Here a level waveguide hands its power down to a coaxial line. Design the guide section in which this happens. Lengths count from the coaxial axis, positive toward the generator.

- Closed end: a plate 254 x 130 mm, its inner face at -96.
- Generator end: a flange 16 thick with an opening of 254.2 x 130.2, its mating face at 101. The next guide is 247.65 x 123.65 inside.
- Doorknob: an aluminium body 184 across at its top, on the coaxial axis. It hangs into the guide, its top flush with the guide's upper outside.
- Coaxial line: joins from below on the same axis, bore 100.
- Purge air: a threaded boss outside the right wall, seen toward the generator, at 62 and 17 above mid-height.
- 25 kW at 915 MHz, wavelength 328 in free air.
- Yearly need: 10.

A 197 mm length of WR975 tube does the job. Its outside of 254 x 130 suits the plate and the flange, and its inside continues the next guide without a step. The 6063 extrusion is sawn square at both ends, then opened on a mill.

The upper wall gets a hole of 184.2, so the doorknob drops in with 0.1 of play all round and can be welded flush. The hole nearly reaches the ends. It leaves strips of 8.9 at the flange and 3.9 at the plate. The first lies wholly inside the flange, and the second is backed by the welded plate. At the sides 35 remains.

The lower hole is 100, the bore of the coaxial line, so its outer conductor starts without a ledge.

Purge air enters by a hole of only 6. Against a wavelength of 328 that is far too small for the microwaves to pass freely.

The part in OpenSCAD (millimetres):

```openscad
// Transition tube. z = 0 on the coaxial axis, and z runs toward the generator; +y is up and +x is left, seen that way.

$fn = 192;

GUIDE_W = 254;
GUIDE_H = 130;
GUIDE_WALL = 3.175;
GUIDE_CORNER = 3;
GUIDE_Z = 2333;
GUIDE_END = -100;
END_PLATE_T = 4;
GUIDE_JOINTS = [101, 351, 601];  // the guide's joints along z; this tube ends at the first
PURGE_PORT = [62, 2350];  // on the right wall (-x): distance from the coaxial axis, and height above the floor, from which GUIDE_Z counts too
PURGE_HOLE = 6;
COAX_BORE_R = 50;
KNOB_R = 92;

module guide(z0, z1) {
    translate([0, 0, z0])
        linear_extrude(z1 - z0)
            difference() {
                offset(r = GUIDE_CORNER)
                    square([GUIDE_W - 2 * GUIDE_CORNER, GUIDE_H - 2 * GUIDE_CORNER], center = true);
                square([GUIDE_W - 2 * GUIDE_WALL, GUIDE_H - 2 * GUIDE_WALL], center = true);
            }
}

difference() {
    guide(GUIDE_END + END_PLATE_T, GUIDE_JOINTS[0]);

    rotate([-90, 0, 0])
        cylinder(h = GUIDE_H, r = KNOB_R + 0.1);

    rotate([90, 0, 0])
        cylinder(h = GUIDE_H, r = COAX_BORE_R);

    translate([0, PURGE_PORT[1] - GUIDE_Z, PURGE_PORT[0]])
        rotate([0, -90, 0])
            cylinder(h = GUIDE_W, d = PURGE_HOLE);
}
```
